Linear actuators hang from the underside of a 5 mm steel shelf in a cleaning robot. Each needs a fixed eye to hang from.

Measured from the axis of the actuator's pin:
- The shelf's underside is 14 mm above. At one of the two actuators a 52 mm hole in the shelf begins 15 mm to one side of the axis, in the plane of the slot.
- The actuator ends in a fork, 20 mm square, with a slot 6.3 mm wide. The slot is open at the top and its bottom is 12 mm below the axis.
- The pin is 8 mm in diameter and crosses both cheeks of the fork. The actuator must be able to rock a little about it.
- Pull along the actuator: 500 N rated, 750 N peak.
- Damp air, little splash.
- Two per machine, 600 a year.

The fork's slot asks for a tongue a little under 6.3 mm, so I cut the lug from 6 mm S235 and weld it upright under the shelf. It needs no bend and no machining beyond the pin hole, which is drilled to 8.1 mm so that the pin turns freely.

The lower end stops 10 mm below the axis with rounded corners, leaving 2 mm to the bottom of the slot for rocking. Toward the shelf it widens from 22 to 32 mm, which gives the weld more length. Beside the 52 mm hole the foot stands 1 mm over the edge, so there I weld only the two long sides and stop 5 mm short of the hole. Two 3 mm fillets, 25 mm long, see about 7 MPa on average at the peak, and about 13 MPa at the end by the hole, since their middle lies 3.5 mm off the pull.

At the 750 N peak, the section beside the hole is 18 by 6 mm and sees 7 MPa. The pin bears on the hole with 16 MPa, and the metal below it shears at about 11 MPa. All are far below what mild steel takes, so the fork sets the thickness. The lug is powder coated together with the shelf, with the pin hole plugged and both faces masked up to the weld. Powder lays 0.06 to 0.1 mm on each surface: it would close the hole to under 8 mm, and leave the tongue less play in the slot than the plate's own tolerance can use up. The bare steel is greased when the pin goes in.

The part in FreeCAD (millimetres):

```python
"""Actuator lug, lying flat: the origin is on the pin's axis, and Y points up to the shelf."""

import FreeCAD as App
import Part
from FreeCAD import Vector

THICK = 6
SHELF_Z = 365
PIVOT_D = 8
ACTUATOR_Z = 351

high = SHELF_Z - ACTUATOR_Z
points = [Vector(-11, -10, 0), Vector(11, -10, 0), Vector(16, high, 0), Vector(-16, high, 0)]
lug = Part.Face(Part.makePolygon(points + points[:1])).extrude(Vector(0, 0, THICK))

# the two upright edges at the low end
corners = [e for e in lug.Edges
           if abs(e.CenterOfMass.y + 10) < 1e-6 and abs(e.CenterOfMass.z - THICK / 2) < 1e-6]
lug = lug.makeFillet(9, corners)

pin_hole = Part.makeCylinder((PIVOT_D + 0.1) / 2, THICK + 2, Vector(0, 0, -1))

result = lug.cut(pin_hole)
Part.show(result)
```
